A robot's push rod has a bearing eye at each end, and each eye needs a closing ring: 300 a year. Measure from the eye's open face, positive outward.

The eye is 66 outside and 46.96 in the bore, with four M4 tapped holes on 57. The last taper roller bearing's outer ring, 47 across, ends 2 mm inside the face, and this ring must hold it there. The cage turns close by and needs a free bore of 40. A 30 × 37 × 4 lip seal has to sit in the ring and run on a 30 mm journal.

At the worst the rod pulls 12.3 kN, half on each bearing, and the rollers' slope turns that into about 2.2 kN of outward thrust. A crank passes 8 mm from the eye's face. Expect dust, and old grease pushed out past the seal.

The thrust comes to 550 N on each M4 screw, so a thin steel ring will do. It's turned from S235 bar, with its four holes drilled on the mill.

A 2 mm spigot reaches in and backs the bearing's outer ring. At 46.86 across it slides into the bore and still centres the seal. Its inside is opened to 40, which keeps the cage free.

The flange is 66 across, flush with the eye. It is 4 thick because the seal is 4 wide: the seal presses in flush, and 4 mm remain to the crank. Low button heads fit that gap.

The seal's seat is 37 right through the flange, so the seal can be pushed out from behind when it wears.

The model, in build123d:

```python
"""Eye cap."""

import math
from build123d import *

PITCHES = {3: 0.5, 4: 0.7, 5: 0.8, 6: 1, 8: 1.25, 10: 1.5, 12: 1.75, 16: 2}
CLEAR = {3: 3.4, 4: 4.5, 5: 5.5, 6: 6.6, 8: 9, 10: 11}
HERE = Location()
CUT = Mode.SUBTRACT


def circle(d, n, z=0, start=0):
    """n places on a bolt circle, or one at each of a list of angles."""
    return [Rot(0, 0, start + a) * Pos(d / 2, 0, z) for a in (n if isinstance(n, tuple) else [360 * k / n for k in range(n)])]


def lifted(spots, z):
    return [s * Pos(0, 0, z) for s in spots]


def chamfered(section):
    """The corners of a section; a third number breaks that corner."""
    out = []
    for k, p in enumerate(section):
        for q in (section[k - 1], section[(k + 1) % len(section)]) if len(p) > 2 else [None]:
            share = p[2] / math.dist(p[:2], q[:2]) if q else 0
            out.append(tuple(a + share * (b - a) for a, b in zip(p[:2], q or p)))
    return out


def outline(corners, plane=Plane.XY):
    """A face from its corners; a third number rounds that corner."""
    face = Face(Wire.make_polygon([c[:2] for c in corners]))
    for c in corners:
        if len(c) > 2:
            face = face.fillet_2d(c[2], [face.vertices().sort_by_distance(c[:2])[0]])
    return plane * (face if face.normal_at().Z > 0 else -face)


def turn(section, at=HERE, mode=Mode.ADD):
    """Revolves a section of (radius, z) about z."""
    plane = Plane(at)
    revolve(at * outline(chamfered(section), Plane.XZ), Axis(plane.origin, plane.z_dir), mode=mode)


def drill(table):
    """Cuts a table of (kind, size, depth, places): "drill", "sink" (flat bottom), "ream", "tap" (blind) or "thread" (through)."""
    holes = []
    for kind, d, depth, spots in table:
        steps = [(d / 2, 0.01), (d / 2, -depth)]
        if kind == "tap":
            steps += [((d - PITCHES[d]) / 2, -depth), ((d - PITCHES[d]) / 2, -depth - 3 * PITCHES[d])]
        if kind == "ream":
            steps += [(d / 2 - 0.03, -depth), (d / 2 - 0.03, -depth - 1)]
        hole = Solid.revolve(Face(Wire.make_polygon([(r, 0, z) for r, z in [(0, 0.01), *steps, (0, steps[-1][1])]])), 360, Axis.Z)
        holes += [s * hole for s in spots]
    if holes:
        add(holes, mode=CUT)


TAPER_D = 47
TAPER_SEAT = TAPER_D - 0.04  # their cups are pressed in
TAPER_SHOULDER = 40  # bore of the shoulders behind the cups; it leaves the cages free
EYE_D = 66
EYE_SEAL, CAP_SPIGOT = (30, 37, 4), 2
CAP_BOLTS = circle(57, 4, 0, 45)
EYE_CAP_T = EYE_SEAL[2]
EYE_CAP = [(TAPER_SHOULDER / 2, -CAP_SPIGOT), (TAPER_SEAT / 2 - 0.05, -CAP_SPIGOT, 0.5), (TAPER_SEAT / 2 - 0.05, 0), (EYE_D / 2, 0, 0.3), (EYE_D / 2, EYE_CAP_T, 0.5),
           (EYE_SEAL[1] / 2, EYE_CAP_T, 0.5), (EYE_SEAL[1] / 2, 0), (TAPER_SHOULDER / 2, 0)]
EYE_CAP_HOLES = [("drill", CLEAR[4], EYE_CAP_T, lifted(CAP_BOLTS, EYE_CAP_T))]
section = EYE_CAP
table = EYE_CAP_HOLES

with BuildPart() as piece:
    turn(section)
    drill(table)

result = piece.part
```
